A toy robot's orange chest has a sunken field on its left side that needs a dark blue, ribbed panel. 100,000 a year.

Positions are (outward from the chest's midline, up from a datum level), in mm.

- Raised borders 1.4 mm high frame the field. The upper one runs through (14, 16), (21, 16), (27, 19), (29, 23), (31.5, 25), (34.5, 22.5) and (43, 25); the lower through (14, 14.5), (26.5, 2.5), (31, 0) and (39, 4). The outer side is open.
- The field is curved. It lies about 43 mm ahead of the shell's seam at (15, 15) and about 33 mm at (37, 2).
- The chest wall is ABS, 1 mm thick, with two through holes of 2.66 mm at (24, 11) and (33, 14). There is free space behind it.
- It is fitted by hand from the front and must resist a child's fingernails.

The colour differs from the chest, so a separate piece moulded in dark blue ABS saves masking and paint. ABS also glues well to the ABS chest.

The plate is 1 mm thick and follows the chest's curve with a 0.1 mm gap. Its outline, 25 by 23 mm, stays inside the borders. Its face lies 1.1 mm above the chest, below the 1.4 mm borders, so a fingernail finds no edge to lift where they frame it. Toward the steep outer side plate and borders alike grow thicker, the plate to about 1.2 mm. On that open side its edge stands bare, about 1.3 mm above the chest, and a fingernail can work at it. A line of glue must go under the plate along this edge, to fill the gap and hold it down.

Three slanting bars give the ribbed look. They rise 0.5 mm above the plate, which is low enough to need no coring behind.

Two tapered pegs, about 2.6 mm across at the wall, fit the 2.66 mm holes and stop the panel turning. They reach 3 mm below the chest's surface, so almost 2 mm stands out behind the wall for glue. They are only 9.5 mm apart, so two round holes suffice without a slot. All of it draws straight forward from the mould, but the plate's edges, 1 to 2 mm high that way, are drawn without draft. They must lean in by 1° toward the face, which takes less than 0.05 mm off each side.

The model, in FreeCAD:

```python
"""Left chest insert.

u runs outward from the chest's midline, v up, with the datum level at v = 190, and h forward from the shell's seam.
"""

import math
import FreeCAD as App
import Part
from FreeCAD import Vector

WALL = 1
DRAFT = 1.5  # degrees, by which the sides and ends of the chest's skin lean
RIB_DRAFT = 0.6  # degrees, on the pegs
GAP = 0.1  # between pieces that lie on each other
S = "smooth"  # marks a point that an outline passes without a corner
PEG_D = 2.6
OVERLAY_FROM = 3  # the prism that cuts the plate's outline starts this far ahead of the seam
TORSO = ((153, 41, 35, 0.95, 1), (171, 41, 34.5, 0.95, 1), (180, 41, 35.5, 0.95, 1), (190, 42, 39, 0.97, 0.97), (203, 47, 42.5, 1, 0.8),
         (214, 49.5, 44, 1, 0.72), (228, 49.5, 45, 1, 0.72), (240, 49.5, 42.5, 1, 0.72), (247, 49, 38.5, 1, 0.74), (253, 47, 30, 1, 0.76))
CHEST = tuple((v, -w, w, h, k) for v, w, h, k, _ in TORSO)
INSERT = [(15, 205), (21, 205), (28, 208), (29.5, 212), (31.5, 213.5), (34, 211.5), (40, 212), (40, 198), (37, 192.5, S), (31, 190.5), (27, 193)]
INSERT_BARS = ([(23, 202.5), (25, 200), (37, 207), (37, 210)], [(27, 198), (29, 195.5), (37, 200.5), (37, 204)], [(30.5, 194.5), (32, 192.8), (36.5, 195.7), (36.5, 198.2)])
INSERT_PEGS = [(24, 201), (33, 204)]


def tan(degrees):
    return math.tan(math.radians(degrees))


def polar(centre, r, degrees):
    return (centre[0] + r * math.cos(math.radians(degrees)), centre[1] + r * math.sin(math.radians(degrees)))


def bearing(a, b):
    return math.degrees(math.atan2(b[1] - a[1], b[0] - a[0]))


def inset(outline, d):
    """The outline with every side moved inward by d."""
    count = len(outline)
    turn = math.copysign(1, sum(outline[i - 1][0] * p[1] - p[0] * outline[i - 1][1] for i, p in enumerate(outline)))
    out = []
    for i, p in enumerate(outline):
        a, b = (polar((0, 0), turn, bearing(*side) + 90) for side in ((outline[i - 1], p), (p, outline[(i + 1) % count])))
        mitre = d / max(1 + a[0] * b[0] + a[1] * b[1], 0.15)
        out.append((p[0] + mitre * (a[0] + b[0]), p[1] + mitre * (a[1] + b[1])))
    return out


def ring(outline, h):
    """The outline at h, with an arc through each smooth point."""
    points = [Vector(p[0], p[1], h) for p in outline]
    corners = [i for i, p in enumerate(outline) if len(p) == 2]
    runs = [(points * 2)[a : b + 1] for a, b in zip(corners, corners[1:] + [corners[0] + len(points)])]
    return Part.Wire([(Part.LineSegment(*run) if len(run) == 2 else Part.Arc(*run)).toShape() for run in runs])


def polygon(points):
    return Part.Face(Part.makePolygon(points + points[:1]))


def sewn(faces):
    """The solid that the faces enclose."""
    shape = Part.Compound(faces)
    shape.sewShape()
    return Part.Solid(shape.Shells[0])


def stack(*levels):
    """A solid through (outline, h) levels."""
    rings = [[Vector(p[0], p[1], h) for p in outline] for outline, h in levels]
    flanks = [polygon([low[i - 1], low[i], high[i], high[i - 1]]) for low, high in zip(rings, rings[1:]) for i in range(len(low))]
    return sewn([polygon(rings[0]), *flanks, polygon(rings[-1])])


def prism(outline, h0, h1):
    return Part.Face(ring(outline, h0)).extrude(Vector(0, 0, h1 - h0))


def cone(at, d, h0, h1, draft):
    """True to the diameter d at h0, and narrower by the draft toward h1."""
    length = abs(h1 - h0)
    return Part.makeCone(d / 2, d / 2 - length * tan(draft), length, Vector(at[0], at[1], h0), Vector(0, 0, h1 - h0))


def root(grow):
    """Bodies begin a little under the parting, each at a depth of its own."""
    return -2 + 0.3 * grow


def slopes(rows):
    """How fast each size changes at each row; not at all where it turns back."""
    chords = [[(q - p) / (b[0] - a[0]) for p, q in zip(a, b)] for a, b in zip(rows, rows[1:])]
    return [[2 * p * q / (p + q) if p * q > 0 else 0 for p, q in zip(a, b)] for a, b in zip(chords[:1] + chords, chords + chords[-1:])]


def eased(rows, v):
    """The row at v, on curves that pass through the given rows and never overshoot them."""
    v = min(max(v, rows[0][0]), rows[-1][0])
    i = max(k for k in range(len(rows) - 1) if rows[k][0] <= v)
    step = rows[i + 1][0] - rows[i][0]
    t = (v - rows[i][0]) / step
    ends = zip(*rows[i : i + 2], *slopes(rows)[i : i + 2])
    return [a + t * t * (3 - 2 * t) * (b - a) + step * t * (1 - t) * ((1 - t) * p - t * q) for a, b, p, q in ends][1:]


def section(rows, v, grow):
    """The row at v of the skin that lies grow outside the given one."""
    near = [(eased(rows, v + grow * math.sin(a / 8)), grow * math.cos(a / 8)) for a in range(-12, 13)]
    most = max if grow > 0 else min
    return -most(r - row[0] for row, r in near), most(row[1] + r for row, r in near), most(row[2] + r for row, r in near), eased(rows, v)[3]


def arch(row, grow, t):
    """The point (u, h) of a section, from t = -1 at one foot over its crown at 0 to the other foot at 1."""
    u0, u1, h, full = row
    s, base = abs(t), root(grow)
    out, up = (3 * a * (1 - a) ** 2 * full + 3 * a * a * (1 - a) + a**3 for a in (s, 1 - s))
    rise = base + (h - base) * up
    return (u0 + u1) / 2 + math.copysign(out, t) * ((u1 - u0) / 2 - rise * tan(DRAFT)), rise


def height(rows, u, v, grow=0):
    row = section(rows, v, grow)
    lo, hi = -1, 1
    for _ in range(14):
        lo, hi = ((lo + hi) / 2, hi) if arch(row, grow, (lo + hi) / 2)[0] < u else (lo, (lo + hi) / 2)
    return arch(row, grow, lo)[1]


def skin(rows, grow=0, lean=DRAFT):
    """The smooth half body through rows; its flat ends lean in by that angle."""
    fine = [rows[0][0] - grow + (rows[-1][0] - rows[0][0] + 2 * grow) * i / 200 for i in range(201)]
    sections = [section(rows, v, grow) for v in fine]
    run = [0]
    for i in range(200):
        run.append(run[-1] + math.hypot(fine[i + 1] - fine[i], max(abs(p - q) for p, q in zip(sections[i][:3], sections[i + 1]))))
    count, arches = 3 * len(rows), []
    for i in range(count + 1):
        _, v, row = min(zip(run, fine, sections), key=lambda spot: abs(spot[0] - run[-1] * i / count))
        shear = tan(lean) * (1 - 2 * i / count)
        arches.append([Vector(u, v + shear * h, h) for u, h in (arch(row, grow, k / 8) for k in range(-8, 9))])
    surface = Part.BSplineSurface()
    surface.approximate(Points=arches, DegMin=3, DegMax=3, Continuity=2, Tolerance=0.02, ParamType="ChordLength")
    dome = surface.toShape()
    rim = sorted(dome.Edges, key=lambda edge: edge.CenterOfMass.z)
    feet, ends = rim[:2], rim[2:]
    sills = [Part.LineSegment(end.Vertexes[0].Point, end.Vertexes[-1].Point).toShape() for end in ends]
    floor = Part.Face(Part.Wire([feet[0], sills[0], feet[1], sills[1]]))
    return sewn([dome, floor, *[Part.Face(Part.Wire(list(pair))) for pair in zip(ends, sills)]])


def stamps(rows, rise, outlines, bevel=0.5):
    """Drafted prisms that pass through the skin from under it to over rise."""
    out = []
    for outline in outlines:
        spots = {(p[0] + (q[0] - p[0]) * t, p[1] + (q[1] - p[1]) * t) for p in outline for q in outline for t in (0, 0.5)}
        low = min(height(rows, *p) for p in spots) - 1.7
        high = max(height(rows, *p, rise) for p in spots) + 1.7
        low, spread = low if low > 2 else -1.1, max(bevel, (high - low) * tan(1))
        out.append(stack((inset(outline, -spread * 0.6), low), (inset(outline, spread * 0.4), high)))
    return out


def relief(rows, rise, *outlines):
    """Plates that follow the skin and stand rise above it."""
    body = skin(rows, rise)
    return [plate for stamp in stamps(rows, rise, outlines) for plate in body.common(stamp).Solids]


def overlay(rows, thickness, outline):
    """The blank of the plate that lies on the skin; the skin itself is still to be taken out of it."""
    return skin(rows, GAP + thickness).common(prism(outline, OVERLAY_FROM, 60))


def pegs(rows, places):
    """They reach from the middle of the plate through the skin."""
    middle = skin(rows, GAP + WALL / 2)
    return [cone(at, PEG_D + 0.04, height(rows, *at) + 2.5, height(rows, *at) - 3, RIB_DRAFT).common(middle) for at in places]


def make_left_insert():
    plate = overlay(CHEST, 1, INSERT)
    plate = plate.multiFuse(relief(CHEST, 1.6, *INSERT_BARS))
    plate = plate.cut(skin(CHEST, GAP))
    plate = plate.multiFuse(pegs(CHEST, INSERT_PEGS))
    return plate.removeSplitter()


result = make_left_insert()
Part.show(result)
```
